Between the lower and upper covers of our robot runs a 13 mm gap, and it should glow evenly in cyan all the way round. You're designing what the guest sees there.

Heights count from the top of the lower cover, radii from the robot's axis. That top is flat out to R220.5, and then rounds down with a radius of 4.5 mm. An LED strip, 10 mm high, stands on that top and shines outward; its outer face is at R218.5. It covers 352 degrees, and its ends leave 30 mm open near the rear. The upper cover starts at 13 mm. Its floor is 2.5 mm thick, with a round hole of R223.5, and already curves up there: the hole's lower edge lies at 13.3 mm. Above that, the space is free up to 21 mm, where cables cross.

The upper cover hangs from the roof and isn't fixed here. With the temperature its floor moves up and down by about 1 mm, and it must be free to do so without opening a slit. Damp cloths pass over the gap daily. 200 robots a year.

A ring is all that fits: between the LEDs at R218.5 and the hole at R223.5 there are 5 mm. I make it 3 mm thick with its outside at R222.5, which leaves 1 mm to the LEDs and 1 mm to the upper cover.

The material is opal acrylic, which scatters the light. From the LEDs to the ring's outside there are only 4 mm, so single LEDs disappear only if they stand no more than about 4 mm apart. The strip therefore needs at least 250 LEDs per metre; with the common 120, which are 8 mm apart, dots would show. A strip of 352 degrees also leaves 30 mm of the gap dark between its ends, and a ring 1 mm in front of them can't fill that. I'm therefore asking the strip's designer for the full 360 degrees, which is 30 mm more: its ends then meet, and the LEDs must stand no more than 4 mm apart across that joint too. The ring itself needs no change for this.

The ring starts as a laser-cut strip, is bent hot round a form, and closed with one welded seam. Moulding a ring 445 mm across for 200 a year would cost far more in tooling than it saves.

The height is the real choice. At 13.3 mm the ring would just fill the gap, and the first cold day, when the upper cover shrinks up toward the roof, would open a slit. At 19 mm it goes 5.7 mm up into the hole, still ends 3.2 mm above the upper cover's floor, and stays 2 mm below the cables. That floor can slide its 1 mm along the ring, and the gap stays closed. The foot is bonded to the lower cover; under its outer edge, where the cover rounds off, the adhesive fills 0.4 mm.

The model, in build123d:

```python
"""Waist diffuser."""

from functools import cache
from build123d import *

SKIN = 3                    # opal acrylic sheet, bent hot round a form
WAIST_Z = 424
DIFFUSER_R = 222.5
BOWL_Z = 437
DIFFUSER_TOP = BOWL_Z + 6


def wall(radius, height, seam=0):
    """The outer face of a rolled shell."""
    return Rot(0, 0, seam) * Solid.make_cylinder(radius, height).faces().filter_by(GeomType.CYLINDER)[0]


@cache
def make_waist_diffuser():
    with BuildPart() as ring:
        thicken(wall(DIFFUSER_R, DIFFUSER_TOP - WAIST_Z), -SKIN)
    return ring.part


result = make_waist_diffuser()
```
